- Four of these set the distance between the two side supports of a winch and keep them parallel, so the drum's bushes stay in line.
- The supports are aluminium, 60 mm thick, with their inner faces 194 mm apart.
- Each position has a 9 mm through hole in both supports. From the drum's axis the holes lie at (±98, −62) and (±92, 105) mm.
- The drum's flanges are 170 mm across and turn between them.
- Clamping force is about 10 kN per rod.
- Exposed to rain and spray, and never repainted.
- Yearly need: 48.

Length is what matters here: all four must match, or the supports tilt and the bushes bind. So each is a plain bar, faced to 194 mm on a lathe, with square ends that act as the spacing faces.

The bar is 16 mm across. Each end is tapped M8 with 23 mm of thread, so an M8 × 80 screw passes the 60 mm support and still has 20 mm of grip. Round the thread about 150 mm² of steel is left, and 10 kN presses it with 66 N/mm².

The nearest rod's surface is 108 mm from the drum's axis, well outside the 85 mm flanges. Stainless 304 needs no paint, which would spoil the length. Small chamfers keep burrs off the faces.

The part in CadQuery (millimetres):

```python
"""Tie rod."""

import cadquery as cq

HOIST_FOOT = (254, 114.3)
SUPPORT_T = 60
SUPPORT_S = (HOIST_FOOT[0] + SUPPORT_T) / 2
TIE_THREAD = 23
METRIC = {4: (0.7, 7, 2.8, 3.2, 7, 4.5), 5: (0.8, 8, 3.5, 4.7, 8.5, 5.5), 6: (1, 10, 4, 5.2, 10, 6.6), 8: (1.25, 13, 5.3, 6.8, 13, 9),
          10: (1.5, 16, 6.4, 8.4, 16, 11), 12: (1.75, 18, 7.5, 10.8, 18, 13.5), 14: (2, 21, 8.8, 12.8, 21, 15.5), 16: (2, 24, 10, 14.8, 24, 17.5), 24: (3, 36, 15, 21.5, 36, 26)}


def tapped_hole(body, face, d, depth):
    """A blind thread, drilled three pitches deeper."""
    pitch = METRIC[d][0]
    return (
        body.faces(face).workplane().hole(d, depth)
        .faces(face).workplane().hole(d - pitch, depth + 3 * pitch)
    )


TIE_ROD_L = 2 * (SUPPORT_S - SUPPORT_T)

part = cq.Workplane("XY").circle(8).extrude(TIE_ROD_L).edges("%CIRCLE").chamfer(0.5)
for end in ("<Z", ">Z"):
    part = tapped_hole(part, end, 8, TIE_THREAD)

result = part
```
